Needed 300 times a year, this upright carries the vertical guide rail of a folding printer's column. Heights are from the column's pivot axis, and other distances from the lead screw's axis: the rail, 9 wide with M3 screws every 20 from 33 to 173, runs from 22 to 187, its seat 24.5 to the left; the foot, from -16 to 14, has a groove 18.1 wide and 1 deep, centred 4.5 to the rear, with M4 threads at -10 and 8; a sheet wall lies flat 32.5 to the left, held by M3 screws 9 to the rear at 43, 103 and 163; and a guide plate rests on top at 187, with two M3 screws 28.5 to the left, 0.5 and 8.5 to the rear. The arm's weight twists the rail forwards with 0.8 N m, and the rail's block must be stopped at the rail's lower end.

A solid 6061 bar, 18 x 8 x 203, fills the space between rail seat and wall. The 0.8 N m bends it edgeways, where it is 18 deep: I = 8 x 18³ / 12 = 3,900 mm⁴. Over 140 above the foot it leans by 800 x 140 / (69,000 x 3,900) = 0.0004 rad, without counting rail and wall.

The rail seat and its holes are milled in one set-up, parallel to the bar's edges, and those edges sit in the foot's groove. That squares the rail to the foot without dowels, but only if both are held true as they are screwed down. The rail's 3.5 holes leave it 0.25 each way on its M3 screws, which is 0.5 / 140 = 0.0036 rad, and the bar's play of 0.1 in the groove is 0.1 / 30 = 0.0033 rad; each is some eight times the lean above. The rail's front edge is flush with the bar's, so a straight edge is held against both while the rail screws are tightened. The bar is then pressed against one side of the groove while the foot screws are tightened.

- The two M4 foot screws have counterbores 4 deep, so their heads lie under the wall.
- Rail and wall screws have M3 threads through the full 8.
- A reamed hole just below the rail takes a 4 mm dowel, which stops the block.
- Two threads in the top end, 7 deep, hold the guide plate.

The part in CadQuery (millimetres):

```python
"""Z rail support. Heights (z) are from the pivot axis and x is from the lead screw's axis, but y is from a plane 44 in front of the lead screw's axis."""

import math
import cadquery as cq

TAP_DRILL = {2: 1.6, 2.5: 2.05, 3: 2.5, 4: 3.3, 5: 4.2, 6: 5.0}
PITCH = {2: 0.4, 2.5: 0.45, 3: 0.5, 4: 0.7, 5: 0.8, 6: 1.0}
CLEAR = {2: 2.4, 2.5: 2.9, 3: 3.4, 4: 4.5, 5: 5.5}
DRILL_POINT, LEAD_IN = 118, 0.4
COUNTERBORE = {3: 6, 4: 8, 5: 9.5}
MGN9H_RAIL_W, MGN9H_PITCH = 9, 20
DOWEL_D = 4
DOWEL_GRIP = 0.03
SHEET = 2.5
COLUMN_W = 70
WALL_X = COLUMN_W / 2 - SHEET
FOOT_LOW = -16
SCREW_Y = 44
Z_BAR_T = 8
Z_BAR_W = 18
Z_BAR_TOP = 187
Z_SEAT, Z_BAR_FRONT = -WALL_X + Z_BAR_T, SCREW_Y - MGN9H_RAIL_W / 2
Z_BAR_MID = Z_BAR_FRONT + Z_BAR_W / 2
Z_BAR_SCREWS, WALL_SCREWS, WALL_SCREW_Y = (-10, 8), (43, 103, 163), 53
Z_RAIL_L = 165
Z_RAIL_LOW = Z_BAR_TOP - Z_RAIL_L
Z_RAIL_HOLES = [33 + k * MGN9H_PITCH for k in range(8)]
GUIDE_SCREWS = [(-WALL_X + Z_BAR_T / 2, Z_BAR_MID + s * 4) for s in (-1, 1)]
GUIDE_SCREW_DEPTH = 7

seat = cq.Workplane("YZ", origin=(Z_SEAT, 0, 0))  # local (y, z), drilled towards the wall
wall = cq.Workplane("ZY", origin=(-WALL_X, 0, 0))  # local (z, y), drilled away from the wall

bar = cq.Workplane("XY", origin=(-WALL_X, Z_BAR_FRONT, FOOT_LOW)).box(
    Z_BAR_T, Z_BAR_W, Z_BAR_TOP - FOOT_LOW, centered=False
)

# rail screws and wall screws, tapped through
bar = (
    bar.copyWorkplane(seat)
    .pushPoints([(SCREW_Y, z) for z in Z_RAIL_HOLES] + [(WALL_SCREW_Y, z) for z in WALL_SCREWS])
    .hole(3)
)

# stop dowel, reamed, with its lead-in
dowel_hole = DOWEL_D - DOWEL_GRIP
bar = (
    bar.copyWorkplane(seat)
    .pushPoints([(SCREW_Y, Z_RAIL_LOW - DOWEL_D / 2)])
    .cskHole(dowel_hole, dowel_hole + 2 * LEAD_IN, 90)
)

# foot screws
bar = (
    bar.copyWorkplane(wall)
    .pushPoints([(z, Z_BAR_MID) for z in Z_BAR_SCREWS])
    .cboreHole(CLEAR[4], COUNTERBORE[4], 4)
)

# guide screws, blind tapped from the top
core = TAP_DRILL[3] / 2
drilled_depth = GUIDE_SCREW_DEPTH + 2 * PITCH[3]
point = core / math.tan(math.radians(DRILL_POINT / 2))
guide_tap = (
    cq.Workplane("XZ")
    .polyline([
        (0, 0),
        (3 / 2, 0),
        (3 / 2, -GUIDE_SCREW_DEPTH),
        (core, -GUIDE_SCREW_DEPTH),
        (core, -drilled_depth),
        (0, -drilled_depth - point),
    ])
    .close()
    .revolve(360, (0, 0, 0), (0, 1, 0))
)
for x, y in GUIDE_SCREWS:
    bar = bar.cut(guide_tap.translate((x, y, Z_BAR_TOP)))

result = bar
```
